On each side of a robot's bumper, one lever must do three things: take the return spring, show a sensor that the bumper is at rest, and end the swing.

The datum is the pivot, y rearward and z up. The lever goes on a turning sleeve of 28 outside diameter. Below the sleeve a 21.3 tube hangs down through the lever's plane.

- Spring: hooks on an 8 shoulder screw with M6 thread at (6.8, 23.6), and pulls rearward with 230 to 310 N.
- Sensor: 12 in diameter, facing down at y −27, z 17. It sees steel within 2.
- Stop: a fixed rib, underside at z 20, from y 44 rearward. It must be met after 32° of swing, in which the lever's front sinks.

At its driverless speed the robot stands before that, so allow for a hand push there: 300 N per lever, 282 below the pivot. 80 a year, outdoors.

All three jobs lie in one plane, so one flat plate does them: 7.94 S355, laser-cut, with the spring's M6 thread tapped into it. It is welded to the sleeve and powder-coated.

The plate sits on the sleeve like a saddle, with a 28 seat open below, because the hanging tube needs that space.

In front, a finger with its top at z 16 lies 1 under the sensor. It sinks by 27 × sin 2.5° = 1.2 in the first 2.5°, which puts it out of the sensor's range. The bumper therefore trips early.

Behind, an arm ends in a round heel of 8 radius at (52, −18). After 32° its top is at z 20 and meets the rib. A hand push gives 300 × 282 / 54 = 1.6 kN there. The arm is 15.5 deep, so it sees about 200 MPa where it leaves the sleeve. A much harder blow would bend it.

CAD program (OpenSCAD, mm):

```openscad
// Bumper lever, about its pivot: x is the brief's y (rearward), y is its z (up), and the plate's thickness runs along z.

$fn = 96;

T8 = 7.94;
BUMPER_SWING = 32;  // 140 at the bar: it trips after 9, and from the driverless 2.3 km/h the robot stands within 110 more
SPRING_ARM = 24.5;
FINGER = [27, 16];

function polar(r, a, about = [0, 0]) = about + r * [cos(a), sin(a)];

function unit(v) = v / norm(v);

// The arc of radius r at corner p, on the way from one neighbour to the next.
function corner_arc(before, p, after, r) =
    let (
        a = unit(before - p),
        b = unit(after - p),
        half = acos(a * b) / 2,
        centre = p + unit(a + b) * r / sin(half),
        start = p + a * r / tan(half) - centre,
        from = atan2(start.y, start.x),
        sweep = sign(cross(b, a)) * (180 - 2 * half),
        steps = ceil($fn * abs(sweep) / 360)
    )
    [for (i = [0 : steps]) polar(r, from + sweep * i / steps, centre)];

// A closed outline; a corner [x, y, r] is rounded.
module outline(corners) {
    n = len(corners);
    xy = [for (c = corners) [c.x, c.y]];
    polygon([
        for (k = [0 : n - 1])
            each is_undef(corners[k][2])
                ? [xy[k]]
                : corner_arc(xy[(k + n - 1) % n], xy[k], xy[(k + 1) % n], corners[k][2])
    ]);
}

module holes(d, spots) {
    for (spot = spots)
        translate(spot) circle(d = d);
}

SPRING_EYE = polar(SPRING_ARM, 90 - BUMPER_SWING / 2);
RIB_FRONT = 44;
RIB_UNDER = 20;
HEEL_R = 8;
HEEL = polar(RIB_UNDER - HEEL_R, 90 - BUMPER_SWING, polar(RIB_FRONT + 10, -BUMPER_SWING));

y = SPRING_EYE[0];
z = SPRING_EYE[1];
reach = FINGER[0];
top = FINGER[1];

linear_extrude(height = T8)
    difference() {
        union() {
            outline([
                [-reach - 9, 5, 3], [-reach - 9, top, 2], [-8, top, 4],
                [y - 6, z + 7.5, 7], [y + 8, z + 7.5, 7], [22, 10, 6],
                polar(HEEL_R, 50, HEEL), polar(HEEL_R, -120, HEEL), [12, -2]
            ]);
            translate(HEEL) circle(HEEL_R);
        }
        holes(28, [[0, 0]]);
        holes(6, [SPRING_EYE]);
    }
```
